- Job: hold a circuit board and a leaf spring behind the controls of a camera housing, and screen them from the camcorder that slides past.
- Datum: the power shaft's axis and the wall's outer seat. Positions are (up, rearward); depths are inward.
- Board: 52 × 49 × 1.6 mm, its back at depth 31, with solder joints behind it. Screws of 2.2 mm at (13, 12), (−13, 8), (−29, 47) and (13, 47).
- Leaf spring: seat at depth 26, 2.2 mm screws at (−26, −9) and (−33, −9). It pushes back with up to 7 N.
- Housing: M3 screws, driven forward from the open rear, at (−43, −49) depth 24 and (28, 54) depth 17.
- Two 3.5 mm leads need strain relief at (−11, 59) and (−30, 59), depth 28.
- The camcorder's side passes at depth 43.
- Dry inside. 1,500 a year.

Six seats at two heights, two fixings and two lead grips can all come from one mould, so the cover is injection moulded in ABS. Loads are small and it stays dry.

It is a 2 mm plate with its inner face at depth 34.6, which leaves 3.6 mm behind the board for solder joints. The back is at 36.6, 6.4 mm clear of the camcorder. A 1.8 mm rim standing 3.5 mm above the plate stiffens it.

Round bosses, about 5 mm across, rise to depth 31 for the board and 26 for the leaf spring. Their pilot holes run right through, so the 2.2 mm screws cut their own thread and cannot bottom.

The housing's screws run fore and aft, so two 3 mm thick lugs stand up across them. Their 3.3 mm slots are open at the tip, so the mould needs no slides for them. The same lug shape, used twice more at the rear edge, nips the 3.5 mm leads. All uprights are drafted toward their tips.

CAD program (CadQuery, mm):

```python
"""Board cover. The origin is on the power shaft's axis at the wall's outer seat; x is up, y rearward and z outward, so a depth is a negative z."""

from math import radians, tan
import cadquery as cq

SEAT_X = -59
POWER = cq.Location((SEAT_X, -68, 134), (0, -90, 0))
CAM_TRACK = 9
LEAF_Z = -26
LEAF_SCREWS = (-26, -33)
BOARD_T = 1.6
BOARD_Z = -31
BOARD_SCREWS = [(13, 12), (-13, 8), (-29, 47), (13, 47)]
REMOTE_PLUG = (-11, 48.5)
COVER_Z, COVER_T, COVER_OUTLINE = -34.6, 2, [(-50, -48), (-36, -48), (22, -8), (35, 40), (35, 55), (0, 61), (-38, 61), (-50, -20)]
COVER_LUGS, CLEAT_Y, MIC_CLEAT = [(-35, -117, 91), (-42, -14, 162)], 59, -30  # where its screws enter the housing, in the housing's own coordinates like POWER, and where it grips the two leads
PLUG_Z = BOARD_Z + BOARD_T + 1.5


def prism(plane, corners, half):
    """A polygon extruded to both sides of a plane."""
    return cq.Workplane(plane).polyline(corners).close().extrude(half, both=True)


def side_view(corners, radii):
    view = cq.Wire.makePolygon([cq.Vector(*corner) for corner in corners], close=True)
    for corner, radius in zip(corners, radii):
        if radius:
            at = cq.Vector(*corner)
            vertex = min(view.Vertices(), key=lambda v: (v.Center() - at).Length)
            view = view.fillet2D(radius, [vertex])
    return view


def lug(width, height, slot_at):
    """An upright of 3 on y = 0 to 3, drafted toward its tip, with an open slot for an M3 screw or a lead."""
    lean = tan(radians(0.55))
    root, tip = (slot_at - 5) * lean, (height - slot_at + 5) * lean
    upright = prism("YZ", [(-root, 0), (3 + root, 0), (3 - tip, height), (tip, height)], width)
    front = prism("XZ", [(-width / 2, 0), (width / 2, 0), (width / 2 - 0.3, height), (1.8, height), (1.65, slot_at), (-1.65, slot_at), (-1.8, height), (0.3 - width / 2, height)], 5)
    slot_end = cq.Workplane("XZ").center(0, slot_at).circle(1.65).extrude(5, both=True)
    return upright.intersect(front.cut(slot_end))


lugs = [(POWER.inverse * cq.Location(p)).toTuple()[0] for p in COVER_LUGS]
bosses = [((x, y), BOARD_Z) for x, y in BOARD_SCREWS] + [((x, -CAM_TRACK), LEAF_Z) for x in LEAF_SCREWS]

plan = side_view(COVER_OUTLINE, [0, 0, 5, 5, 0, 5, 3, 5])
part = (
    cq.Workplane(obj=plan.moved(cq.Location((0, 0, COVER_Z - COVER_T))))
    .toPending()
    .extrude(COVER_T + 3.5, taper=0.6)
)
inside = (
    cq.Workplane(obj=plan.moved(cq.Location((0, 0, COVER_Z))))
    .toPending()
    .offset2D(-1.8)
    .extrude(5, taper=-1)
)
part = part.cut(inside)

for (x, y), top in bosses:
    boss = cq.Solid.makeCone(2.6, 2.4, top - COVER_Z, cq.Vector(x, y, COVER_Z))
    bore = cq.Solid.makeCone(0.8, 0.9, top - COVER_Z + COVER_T, cq.Vector(x, y, COVER_Z - COVER_T))
    part = part.union(cq.Workplane(obj=boss)).cut(cq.Workplane(obj=bore))

for x, y, z in [*lugs, *[(x, CLEAT_Y, PLUG_Z) for x in (REMOTE_PLUG[0], MIC_CLEAT)]]:
    upright = lug(11, z - COVER_Z + COVER_T + 3.5, z - COVER_Z + COVER_T)
    part = part.union(upright.translate((x, y, COVER_Z - COVER_T)))

result = part
```
